We need a small door behind the arch in a floor scrubber's side shell. It opens so that a cleaner can look at the brushes.

It turns on a bought friction hinge with a vertical axis: 0.4 N m, stop at 90°. The hinge's leaf lies on the door's outer face, with M4 holes 10 mm ahead of the axis, 187 and 233 mm above the floor. A fixed plate in the same plane ends 1 mm behind the axis.

The arch's edge is 287 mm above the floor at the axis and 283 mm at 152 mm ahead. From there it falls to 249 mm at 213 mm ahead, then drops straight down. The shell ends 181 mm above the floor, and the door shouldn't hang lower.

The door must stay shut on 5% ramps and when the machine brakes at 2 m/s². Splashes and kicks are normal. Make one shape for left and right; 2,000 a year.

The outline follows the arch with a gap of 4 to 6 mm, enough for the moulded shell's tolerance, and ends 182 mm above the floor. The hinge side starts 1 mm ahead of the axis.

A flat 3 mm S235 blank, laser cut and powder coated, stands kicks and is thick enough for pressed-in M4 nuts. These sit on the inner face, so the hinge is screwed on from outside and nobody has to hold a nut. With the hinge's holes at 187 and 233 mm, the lower nut's centre would be only 5 mm from the door's bottom edge, and an M4 nut needs about 7 mm, or the edge bulges and the nut holds badly. So the hinge sits 3 mm higher, with its holes at 190 and 236 mm above the floor, which leaves 8 mm. We ask the fixed plate's designer to move its hinge holes up 3 mm too. Being flat, the same piece serves both sides.

It weighs 0.45 kg, with its centre 99 mm from the axis. Braking at 2 m/s² turns it with at most 0.45 × 2 × 0.099 = 0.09 N m, and that only when it stands open; the ramp adds 0.02 N m. The hinge's 0.4 N m holds it without a latch. It doesn't hold against a kick: 2 N on the free edge overcomes it, and nothing behind the door keeps it from swinging inward. So we ask the shell's designer for a stop: a 3 mm steel angle, screwed under the arch 140 mm ahead of the axis, that hangs 15 mm down behind the door and so overlaps its top edge by about 10 mm. The door must be open when the shell is taken off or put on, or the angle may catch on it. Corners are rounded to 3 mm for the hands.

The model, in CadQuery:

```python
"""Arch flap, drawn in its place on the left side: x to the machine's left, -y ahead, z up from the floor. The hinge's axis stands at x = 303, y = -278."""

import cadquery as cq

NUT4 = 5.4
FRAME_T = 3
RAIL_X = 303
ARCH_X, ARCH_HINGE = RAIL_X - FRAME_T, (RAIL_X, -278, 213)  # outer face of the arch plates; x, y, z of the flap's hinge, high enough for its lower nut to clear the flap's bottom edge
ARCH_FLAP = [(-279, 182), (-279, 282), (-428, 279), (-485, 247), (-485, 182)]
ARCH_HOLES = (-23, 23)
ARCH_HINGE_SCREWS = [(ARCH_HINGE[1] - 10, ARCH_HINGE[2] + dz) for dz in ARCH_HOLES]

result = (
    cq.Workplane("YZ", origin=(ARCH_X - FRAME_T, 0, 0))
    .polyline(ARCH_FLAP)
    .close()
    .extrude(FRAME_T)
    .edges("|X")
    .fillet(3)
    .faces(">X")
    .workplane(origin=(0, 0, 0))
    .pushPoints(ARCH_HINGE_SCREWS)
    .hole(NUT4)
)
```
